Two painted ABS half shells, 3 mm thick, meet on the centre line of a trailer's curved nose, and this piece holds them flush from behind and carries a small radar that looks forward through them. Taking the shells' lower edge at the centre as datum, they end 81 mm higher, with a sharp crease about 28 mm up and a faint one about 53 mm up; the radar's two screws, for 2.9 mm tapping threads, are 34 mm up and 26 mm to each side, on an upright face 16 mm behind the outer skin. All this is square to the shells, which ride 1.1 degrees nose down. Brackets on both sides begin 36 mm from the centre, the radar works at 24 GHz and weighs 20 g, and 200 pieces are needed a year.

The strap must match the inside of a creased, double-curved skin and hold a radar within about a degree of square to the road. Sintered PA12 does both in one piece without a tool.

It is 68 mm wide, so it laps each half by 34 mm and still clears the side brackets by 2 mm. It runs from 6 mm above the lower edge to 5 mm below the upper one, and so stays out of sight. It stands 0.15 mm off the skin for glue.

The wall is 2.35 mm, enough to keep the halves flush. With glue and shell the beam crosses about 6 mm of plastic, as the nose slopes. That is near three quarters of the 7.5 mm wave that 24 GHz has in such plastic, where a wall reflects most, about a fifth of the power each way, so the radar's range must be tested in place. If it falls short, a strap wall of 4.5 mm brings the whole near one full wave, where little is reflected.

Two 9 mm bosses, about 13 mm deep from skin to face, bring the radar to its upright plane. Their 2.3 mm pilot holes are 9 mm deep and stop short of the shell.

The part in CadQuery (millimetres):

```python
"""Nose strap, in the shells' axes: x = 0 is the seam, +y points ahead, and the shells' lower edge lies at z = 332."""

import math
import cadquery as cq

WALL = 3
GLUE = 0.15  # bond lines
LAP_T = 2.5
PEAK = 0.06  # the plans come to a slight peak at both ends, which is the draft of the half shells
BELT_PLAN = (-92, 160, 601, 233, 3.4, 2.6)
WAIST_Z, WAIST_INSET = 417, 7
CREASE_PLAN = (-145, 160, 622, 241, 3.3, 2.6)
CREASE_Z = (280, 282, 290, 335, 380, 394, 398, 400, 400, 398, 392, 386, 384)  # every 15 degrees from tail to nose
FACET_PLAN = (-147, 160, 636, 235, 3.6, 2.6)
FACET_Z = (228, 228, 228, 230, 236, 250, 275, 325, 355, 366, 365, 361, 360)
SKIRT_PLAN, SKIRT_Z = (-140, 160, 600, 222, 3.6, 2.3), 170
NOSE_HEM_Z = 332
FLANGE_T = 3
FLANGE_GAP = 1
DECK_Z = WAIST_Z - FLANGE_GAP - FLANGE_T
RADAR_SCREW_X = 26
NOSE_RADAR_Y, NOSE_RADAR_Z = 617, 366
STEER_Y = 545


def ring(plan, z, inset=0):
    """A closed line round the body, as a function of the angle from the tail. z is a height, or a row of heights."""
    tail, widest, nose, half, tail_n, nose_n = plan

    def point(angle):
        s, c = math.sin(math.radians(angle)), math.cos(math.radians(angle))
        n, reach = (tail_n, widest - tail) if c > 0 else (nose_n, nose - widest)
        r = (abs(s) ** n + abs(c) ** n) ** (-1 / n)
        x, height = (half - inset) * r * s, z
        if isinstance(z, tuple):
            last = len(z) - 1
            k, u = divmod(angle * last / 180, 1)
            weights = ((1 - u) ** 3, 3 * u**3 - 6 * u * u + 4, -3 * u**3 + 3 * u * u + 3 * u + 1, u**3)
            height = sum(w * z[last - abs(last - abs(int(k) + i - 1))] for i, w in enumerate(weights)) / 6
        return cq.Vector(x, widest - (reach - inset - PEAK * (math.hypot(x, 6) - 42)) * r * c, height)

    return point


def loop(line):
    """The ring as a closed spline, with its seam on the left flank."""
    return cq.Edge.makeSpline([line(a) for a in range(-90, 270, 5)], periodic=True, parameters=list(range(73)))


def bezier(span, u):
    return span[0] * (1 - u) ** 2 + span[1] * (2 * u * (1 - u)) + span[2] * (u * u)


def spans(rows, angle):
    """The upright section at one angle: crowned flanks from ring to ring, and the rounds between them."""
    out = []
    for (low, ease, crown), (high, next_ease, _) in zip(rows, rows[1:]):
        a, b = low(angle), high(angle)
        length, middle = (b - a).Length, (a + b) * 0.5
        if crown:
            middle += (high(angle + 1) - high(angle - 1)).cross(b - a).normalized() * (length**2 / 4 / crown)
        p, q = ease / length, 1 - next_ease / length
        start, half, end = (bezier((a, middle, b), u) for u in (p, (p + q) / 2, q))
        if out:
            out.append((out[-1][2], a, start))
        out.append((start, half * 2 - (start + end) * 0.5, end))
    return out


def on_skin(rows, angle, band, u, depth=0):
    """The point that lies depth under the skin, at the fraction u of one band."""
    before, here, after = (spans(rows, angle + d)[band] for d in (-0.5, 0, 0.5))
    normal = (bezier(after, u) - bezier(before, u)).cross(bezier(here, u + 0.01) - bezier(here, u - 0.01))
    return bezier(here, u) - normal.normalized() * depth


def skin(rows, depth=0):
    """The solid inside a skin. Rows run upward: (ring, ease of its crease, crown radius of the flank above it)."""
    count = 4 * (2 * len(rows) - 3)

    def point(k, angle):
        band = min(k, count - 1) // 4
        p = on_skin(rows, angle, band, k / 4 - band, depth)
        if k in (0, count):  # the end rings stay flat
            p = cq.Vector(p.x, p.y, on_skin(rows, 90, band, k / 4 - band, depth).z)
        return p

    wires = [cq.Wire.assembleEdges([loop(lambda angle: point(k, angle))]) for k in range(count + 1)]
    bands = [
        face
        for k in range(0, count, 4)
        for face in cq.Solid.makeLoft(wires[k:k + 5]).Faces()
        if face.geomType() != "PLANE"
    ]
    ends = [cq.Face.makeFromWires(wires[0]), cq.Face.makeFromWires(wires[-1])]
    return cq.Solid.makeSolid(cq.Shell.makeShell([ends[0], *bands, ends[1]])).fix()


LOWER = ((ring(SKIRT_PLAN, SKIRT_Z), 0, 0), (ring(FACET_PLAN, FACET_Z), 5, 2500), (ring(CREASE_PLAN, CREASE_Z), 4, 300),
         (ring(BELT_PLAN, DECK_Z + 5, WAIST_INSET + 4), 0, 0))


def zone(x, y, z):
    """A block from three (low, high) pairs."""
    return cq.Workplane(origin=(x[0], y[0], z[0])).box(x[1] - x[0], y[1] - y[0], z[1] - z[0], centered=False)


LONG = (-200, 700)
SIDES = (-1, 1)

radar_bosses = (
    cq.Workplane("XZ", origin=(0, NOSE_RADAR_Y, NOSE_RADAR_Z))
    .pushPoints([(s * RADAR_SCREW_X, 0) for s in SIDES])
    .circle(9 / 2)
    .extrude(-60)
)


def radar_pilot(d, depth):
    """A blind hole with a drill point, running ahead from the origin."""
    return (
        cq.Workplane("XY")
        .polyline([(0, 0), (d / 2, 0), (d / 2, depth), (0, depth + 0.3 * d)])
        .close()
        .revolve(360, (0, 0, 0), (0, 1, 0))
    )


strap = (
    cq.Workplane(obj=skin(LOWER, WALL + GLUE))
    .intersect(zone((-RADAR_SCREW_X - 8, RADAR_SCREW_X + 8), (STEER_Y, LONG[1]), (NOSE_HEM_Z + 6, DECK_Z - 5)))
    .cut(cq.Workplane(obj=skin(LOWER, WALL + LAP_T)).cut(radar_bosses))
)
for s in SIDES:
    strap = strap.cut(radar_pilot(2.3, 9).translate((s * RADAR_SCREW_X, NOSE_RADAR_Y, NOSE_RADAR_Z)))

result = strap
```
